The last block of a progressive die's lower half carries the cut-off station, where a 605 mm wide oiled strip is sheared with 15 kN. Measure x from the joint with the last die plate, y from the strip's centre line and heights from the shoe below. The die face is at 70.

- Lower blade: 40 x 616 x 25 mm, from x = 30 to 70, top at 70. Its gap to the moving blade is 0.04 mm, and cutting pushes it upstream.
- Bridge: stands on the block from x = 0 to 200, outside y = ±306.
- Two M12 shoulder screws at (80, ±344), with 35 mm springs round them; both seat at height 38. Each spring pushes with up to 700 N.
- Two exit skids, 30 x 90 mm, from x = 110 to 200 at y = ±168, standing at height 45.

Dimples 1.2 mm deep, out to y = ±192, must pass ahead of the blade. Stop blocks 806 mm apart limit the width. Four a year.

The hardened blade does the cutting, and under it the 15 kN averages 15,000 / (40 x 616) = 0.6 MPa. Plain C45 is enough for the block, which is milled from plate and ground to the height of the dies.

A bay with its floor at 45 mm takes the blade and runs out to the exit for the skids. Its upstream wall, at x = 30, backs the blade, so the cut cannot push it away and open the gap. The bay reaches 10 mm past each blade end, which keeps the blade's square corners clear of the cutter's 10 mm radius.

In the 30 mm ahead of the blade, a relief 2 mm deep and 400 mm wide lets the dimples through. Wells 38 mm wide and 32 mm deep seat the springs and shoulder screws.

The block is 790 mm wide. A low flange reaches 35 mm beyond the bridge and takes four of the six M16 screws. Two 12 mm dowels fix its place on the shoe.

The part in FreeCAD (millimetres):

```python
"""Cutoff base.

The origin is on the shoe, midway between the shoulder screws, 80 mm past the joint with the last die plate.
The constants give x from the middle of the shoe, which puts that joint at 895.
"""

import FreeCAD as App
import Part
from FreeCAD import Vector


def both(*places):
    """Each place and its twin on the other side of the strip's centre line."""
    return [(x, side * y) for x, y in places for side in (1, -1)]


# size: pitch, clear, cbore
M = {6: (1, 6.6, 11), 10: (1.5, 11, 18), 12: (1.75, 13.5, 20), 16: (2, 17.5, 26)}
BACKING_T = 25
DIE_T = 45
MILL_R = 10
BACKING_ENDS = (-1105, -376, 208, 895)
SPLIT_X = 661  # where the last die plate begins
DIE_ENDS = sorted([*BACKING_ENDS, SPLIT_X])
DOWEL_D = 12
DOWEL_DEPTH = 25
DOWEL_VENT_D = 8
CUT_ENDS, CUT_W, CUT_FLANGE, CUT_X = (DIE_ENDS[-1], 1095), 790, 35, 965
BLADE_L = 616
BLADE_W = 40
LOWER_BLADE_H = 25
LOWER_BLADE_X = CUT_X - BLADE_W / 2
RAM_X = 975
TOOTH_W = 26
END_TOOTH_W = 35
TOOTH_PITCH = 63
TEETH = 11
RAM_L = CUT_W
TOOTH_SIDES = [END_TOOTH_W - RAM_L / 2, *[(k - TEETH // 2) * TOOTH_PITCH + side * TOOTH_W / 2 for k in range(TEETH) for side in (-1, 1)],
               RAM_L / 2 - END_TOOTH_W]
BASE_T = BACKING_T + DIE_T
SKIDS = both((CUT_ENDS[1], 168))
SKID_SCREW_X = (-10, -28)
SOFT_THREAD = 15
SKID_SCREWS = [(x + u, y) for x, y in SKIDS for u in SKID_SCREW_X]
EXIT_BAY = (CUT_X - BLADE_W, CUT_ENDS[1] + 2 * CUT_FLANGE, -BLADE_L / 2 - MILL_R, BLADE_L / 2 + MILL_R)
DIMPLE_BAY, DIMPLE_ROOM = (SPLIT_X - 20, CUT_X, -200, 200), 2  # finished dimples, 1.2 deep, lie in it when the die shuts
BLADE_SCREW_Y = [k * 2 * TOOTH_PITCH for k in range(-2, 3)]
BASE_SEAT = 28
BASE_SCREWS = both((1112, 315), (1112, 362), (918, 348))
BASE_DOWELS, BRIDGE_DOWELS, BRIDGE_SCREWS = both((1035, 345)), both((1010, 376)), both((952, 378), (1076, 378))
BOLTS = both((RAM_X, sum(TOOTH_SIDES[-2:]) / 2))
WELL_D = 38
WELL_DEPTH = 32


def holes(places, d, depth=BASE_T):
    """Cylinders down from the top of the base, through it unless a depth is given."""
    return [Part.makeCylinder(d / 2, depth, Vector(x - RAM_X, y, BASE_T), Vector(0, 0, -1)) for x, y in places]


def screw_holes(places, size, sunk):
    pitch, clear, cbore = M[size]
    return holes(places, clear) + holes(places, cbore, sunk)


def dowel_seats(places, depth=DOWEL_DEPTH):
    """A step keeps the dowel from walking down; it is drawn from above by its thread."""
    return holes(places, DOWEL_VENT_D) + holes(places, DOWEL_D, depth)


def tapped(places, size, depth):
    """Blind threads, drilled three pitches deeper."""
    pitch = M[size][0]
    return holes(places, size, depth) + holes(places, size - pitch, depth + 3 * pitch)


def pocket(bay, floor=0, x0=0, radius=MILL_R):
    """Mills the rectangle (x from, x to, y from, y to) down to a floor."""
    left, right, near, far = bay
    block = Part.makeBox(right - left, far - near, BASE_T, Vector(left - x0, near, floor))
    return block.makeFillet(radius, [e for e in block.Edges if e.BoundBox.ZLength > 1])


left, right = (x - RAM_X for x in CUT_ENDS)
corner = Vector(left, -CUT_W / 2, 0)
piece = Part.makeBox(right - left, CUT_W, BASE_T, corner)
piece = piece.fuse(Part.makeBox(right - left + CUT_FLANGE, CUT_W, BASE_T - LOWER_BLADE_H, corner)).removeSplitter()
piece = piece.cut(pocket(EXIT_BAY, BASE_T - LOWER_BLADE_H, RAM_X))
piece = piece.cut(pocket(DIMPLE_BAY, BASE_T - DIMPLE_ROOM, RAM_X)).removeSplitter()

BASE_HOLES = [
    *screw_holes(BASE_SCREWS, 16, BASE_T - BASE_SEAT), *holes(BASE_DOWELS, DOWEL_D), *dowel_seats(BRIDGE_DOWELS),
    *tapped(BRIDGE_SCREWS, 12, 24), *holes(BOLTS, WELL_D, WELL_DEPTH), *tapped(BOLTS, 12, WELL_DEPTH + 22),
    *tapped([(LOWER_BLADE_X, y) for y in BLADE_SCREW_Y], 10, LOWER_BLADE_H + 20),
    *tapped(SKID_SCREWS, 6, LOWER_BLADE_H + SOFT_THREAD)]

result = piece.cut(BASE_HOLES).removeSplitter()
Part.show(result)
```
